- Cools the processor of a robot mower inside a sealed box, with no fan.
- Origin: the board's upper face under the processor's middle; z up.
- Processor: 23 × 23 mm, 2.2 high, 5 W; its case may reach 105 °C. A soft thermal pad 1 mm thick lies on it and should be squeezed by about a fifth.
- Board: two holes for M3 screws from below, at x ±26, y 0.
- Room: 41 mm up to the box's lid, 70 mm along x and 60 along y.
- Air in the box: up to 50 °C.
- Vibration from wheels and blade motor.
- 50,000 a year.

With still air only surface helps. Nine fins, 28 mm high and 50 long, give 9 × 2 × 28 × 50 = 25,000 mm². At about 5 W/m²K, 5 W then warm it by 40 K over the box's air, so the case should stay below its limit; a test must confirm it.

The fins are 2 mm thick with 5.25 mm between them, as a closer comb would choke the slow draught. The section is the same all along, so it is sawn from an extruded bar, and only two threads are added.

Two feet, 8 mm wide, stand on the board. They hold the base 3.0 mm above it, so the pad is squeezed from 1 to 0.8 mm however tight the screws are, and the chip carries no screw force. The threads at x ±26 come out between two fins, so the tap runs clear. It is 36 mm high and leaves 5 under the lid.

The part in build123d (millimetres):

```python
"""Heat sink."""

import math
from build123d import *

SIDES = (1, -1)
SINK, SINK_SCREW_X, CHIP = (60, 50, 36), 26, (23, 2.2)


def tan(degrees):
    return math.tan(math.radians(degrees))


def paired(*points):
    return [(s * x, *rest) for x, *rest in points for s in SIDES]


def outline(corners, r, z=0, grow=0):
    """A polygon (counter-clockwise) at height z with corners of radius r, or of their own third number; grow moves its sides out, all alike or each by its own amount."""
    n, points = len(corners), [Vector(*p[:2], z) for p in corners]
    ways = [(points[(k + 1) % n] - points[k]).normalized() for k in range(n)]
    grows = grow if isinstance(grow, list) else [grow] * n
    arcs = []
    for k, p in enumerate(points):
        a, b, radius = ways[k - 1], ways[k], corners[k][2] if len(corners[k]) > 2 else r
        turn = a.cross(b).Z
        p += (a * grows[k] - b * grows[k - 1]) / turn
        half = math.acos(a.dot(b)) / 2
        if radius:
            radius = max(radius + math.copysign(1, turn) * min(grows[k], grows[k - 1]), 0.3)
        arcs.append([p - a * radius * math.tan(half), p + (b - a).normalized() * radius * (1 / math.cos(half) - 1), p + b * radius * math.tan(half)] if radius else [p])
    edges = []
    for k, arc in enumerate(arcs):
        if len(arc) > 1:
            edges.append(Edge.make_three_point_arc(*arc))
        edges.append(Edge.make_line(arc[-1], arcs[(k + 1) % n][0]))
    return Wire(edges)


def turned(*profile):
    """A half section (r, z, and a corner radius if any) revolved about z."""
    return Solid.revolve(Plane.XZ * Face(outline(profile, 0)), 360, Axis.Z)


def peg(d, z0, z1, draft=0.5, at=(0, 0)):
    """A round boss or core pin, d across at z0, narrowing toward z1."""
    return Pos(*at) * turned((0, z0), (d / 2, z0), (d / 2 - abs(z1 - z0) * tan(draft), z1), (0, z1))


def rod(d, z0, z1, at=(0, 0)):
    return peg(d, z0, z1, 0, at)


def swept(corners, plane, start, end):
    """A polygon in a plane, drawn out along the plane's normal."""
    return plane * Solid.extrude(Face(Wire.make_polygon([(u, v, start) for u, v in corners])), (0, 0, end - start))


def sink_section():
    """Two feet that bridge the processor and its pad, and nine fins."""
    half, top, gap, fins = SINK[0] / 2, SINK[2], CHIP[1] + 0.8, 9
    pitch = (SINK[0] - 2) / (fins - 1)
    comb = [p for k in range(fins) for x in [half - k * pitch] for p in ((x, gap + 5), (x, top), (x - 2, top), (x - 2, gap + 5))][1:-1]
    return [(-half, 0), (8 - half, 0), (8 - half, gap), (half - 8, gap), (half - 8, 0), (half, 0), *comb]


with BuildPart() as sink:
    add(swept(sink_section(), Plane.XZ, -SINK[1] / 2, SINK[1] / 2))
    add([rod(3, 0, CHIP[1] + 5.8, at) for at in paired((SINK_SCREW_X, 0))], mode=Mode.SUBTRACT)

result = sink.part
```
